Two 6213 ball bearings carry a vehicle's wheel axle. Something must hold their inner rings apart.

Take the first bearing's inner face as zero; the second ring's face is at 63 mm. The axle between them is 65 mm across. Each ring offers a flat face from 68 to 88 mm in diameter. A fixed sleeve, also 63 mm long and with a 108 mm bore, holds the outer rings apart.

A nut on the axle clamps the whole stack against a shoulder. Sideways travel adds up to 5 kN of thrust. The piece turns with the axle at 30 rpm, in a greased and sealed housing. 48 a year.

The rings and the fixed sleeve set the length at 63 mm. What matters is that it matches that sleeve: if it were shorter, the nut would load the balls against each other. The faces must also be square, so I turn it from S355 tube and face it to length.

The bore is 65.2 mm, which slides over the 65 mm axle. The outside is 78 mm. It bears on a 5 mm wide band of each ring, stays 5 mm inside the ring's edge, and clears the fixed sleeve by 15 mm.

The section is 1,440 mm², so 5 kN of thrust adds less than 4 MPa to the nut's clamping. Blackening is enough in a greased housing.

The model, in build123d:

```python
"""Inner spacer."""

import math
from functools import cache
from build123d import *

WHEEL_BEARINGS = (-149, -235)
ORIGIN = ((0, 0),)


def outline(corners):
    """A face through corners (x, y) or (x, y, radius)."""
    corners = [c for k, c in enumerate(corners) if math.dist(c[:2], corners[k - 1][:2]) > 1e-6]
    spots, runs = [Vector(c[0], c[1]) for c in corners], []
    for k, c in enumerate(corners):
        here = spots[k]
        back, on = (spots[k - 1] - here).normalized(), (spots[(k + 1) % len(spots)] - here).normalized()
        r, half = (c[2] if len(c) > 2 else 0), math.radians(back.get_angle(on)) / 2
        reach = r / math.tan(half) if r else 0
        runs.append((here + back * reach, here + (back + on).normalized() * (r / math.sin(half) - r) if r else None, here + on * reach))
    edges = []
    for (a, mid, b), (following, _, _) in zip(runs, runs[1:] + runs[:1]):
        if mid is not None:
            edges.append(Edge.make_three_point_arc(a, mid, b))
        if (following - b).length > 1e-6:
            edges.append(Edge.make_line(b, following))
    return Face(Wire(edges))


def turned(profile, spots=ORIGIN, on=Plane.XY, mode=Mode.ADD):
    """Revolves a profile of (diameter, z) or (diameter, z, corner radius) about z."""
    solid = Solid.revolve(Plane.XZ * outline([(p[0] / 2, *p[1:]) for p in profile]), 360, Axis.Z)
    add([on.location * Pos(x, y) * solid for x, y in spots], mode=mode)


def tube_ring(outer, inner, z0, z1):
    turned([(inner, z0), (outer, z0), (outer, z1), (inner, z1)])


@cache
def make_spacer(outer, inner):
    with BuildPart() as spacer:
        tube_ring(outer, inner, 0, WHEEL_BEARINGS[0] - WHEEL_BEARINGS[1] - 23)
    return spacer.part


result = make_spacer(78, 65.2)
```
